- Carries a coil of hose on the outside of a workshop cart: 5 kg, up to 80 mm thick. The coil must stay on while the cart rolls, and lift off by hand.
- The same part is used in two places, on a side panel and on a rail, both upright 1 mm sheet.
- Datum: z 0, 10 mm below the rail's top edge; x from the bracket's centre. M6 nuts at x ±36, z -12 and -48. The rail ends at z -74.
- Worst load: all 50 N at the outer edge.
- People brush past it; no sharp corners.
- Two a cart, 4,000 a year.

The coil rests on a shelf at z 0 and is kept there by an upturned lip. I set the reach at 105 mm, which leaves 103 between the sheet and the lip for an 80 mm coil. The lip stands 58 mm up and then flares out by 30 degrees, so the hose slides in over a bend and not over an edge.

With 50 N at the lip, about 103 mm from the leg, the moment is 5,150 N mm. The weakest section is the leg at the upper screws: 90 mm less two 7 mm holes. In 2 mm sheet it sees 102 MPa, in 1.5 mm 181, and DC01 can yield from about 140. So it is 2 mm.

The leg hangs 60 mm below the shelf, past both screw rows. The flare's corners are rounded to 5 mm for passers-by. One laser-cut strip, three right-angle or shallower bends, tumbled and powder coated.

The part in OpenSCAD (millimetres):

```openscad
// Hose bracket.

$fn = 96;
eps = 0.01;

T_HEAVY = 2; // sheet thickness
SCREW_HOLE = 7;
BRACKET_W = 90;
BRACKET_LEG = 60;
BRACKET_REACH = 105;
BRACKET_LIP = 58;
BRACKET_SCREW_X = 36;
BRACKET_SCREWS = [12, 48];
FLARE = 10;
FLARE_ANGLE = 30;
CORNER_R = 5;
SIDES = [-1, 1];
BRACKET_HOLES = [for (s = SIDES, drop = BRACKET_SCREWS) [s * BRACKET_SCREW_X, -drop]];

function polar(length, angle) = length * [cos(angle), sin(angle)];

function unit(v) = v / norm(v);

// Arc of radius r that rounds corner p between its two neighbours; r = 0 keeps it sharp.
function rounded(p, before, after, r) =
    r == 0 ? [p] :
    let (
        u = unit(before - p),
        v = unit(after - p),
        half = acos(u * v) / 2,
        centre = p + unit(u + v) * r / sin(half),
        start = p + u * r / tan(half) - centre,
        from = atan2(start.y, start.x),
        sweep = -sign(cross(u, v)) * (180 - 2 * half),
        steps = ceil($fn * abs(sweep) / 360)
    )
    [for (i = [0 : steps]) centre + polar(r, from + sweep * i / steps)];

// Waste outside the two rounded corners of a sheet end that lies on y = 0, with the sheet toward -y.
module end_corners(width, t, r) {
    for (side = SIDES)
        mirror([side < 0 ? 1 : 0, 0, 0])
            translate([width / 2 - r, -r, 0])
                linear_extrude(t + 2 * eps, center = true)
                    difference() {
                        square(r + eps);
                        circle(r);
                    }
}

// A shelf on z = 0 that reaches toward -y, with a flared lip; its leg lies against y = 0 and ends at z = leg.
module hanger(width, t, leg, reach, lip) {
    knee = [t / 2 - reach, lip];
    tip = knee + polar(FLARE, 90 + FLARE_ANGLE);
    half = polar(t / 2, FLARE_ANGLE);
    miter = [t / 2, t / 2 * tan(FLARE_ANGLE / 2)];

    // sharp corners of the folds, as (y, z)
    outside = [[0, 0], [-reach, -t], knee + miter];
    inside = [[-t, -t], [t - reach, 0], knee - miter];
    outline = [
        [0, leg],
        outside[0],
        inside[1],
        outside[2],
        tip + half,
        tip - half,
        inside[2],
        outside[1],
        inside[0],
        [-t, leg]
    ];
    radii = [0, 2 * t, t, 2 * t, 0, 0, t, 2 * t, t, 0];
    n = len(outline);

    difference() {
        rotate([90, 0, 90])
            linear_extrude(width, center = true)
                polygon([
                    for (i = [0 : n - 1])
                        each rounded(outline[i], outline[(i + n - 1) % n], outline[(i + 1) % n], radii[i])
                ]);

        translate([0, tip.x, tip.y])
            rotate([90 + FLARE_ANGLE, 0, 0])
                end_corners(width, t, CORNER_R);

        translate([0, -t / 2, leg])
            rotate([-90, 0, 0])
                end_corners(width, t, CORNER_R / 2);
    }
}

module screw_holes() {
    for (p = BRACKET_HOLES)
        translate([p.x, 0, p.y])
            rotate([90, 0, 0])
                cylinder(d = SCREW_HOLE, h = 2 * (T_HEAVY + eps), center = true);
}

module bracket() {
    difference() {
        hanger(BRACKET_W, T_HEAVY, -BRACKET_LEG, BRACKET_REACH, BRACKET_LIP);
        screw_holes();
    }
}

bracket();
```
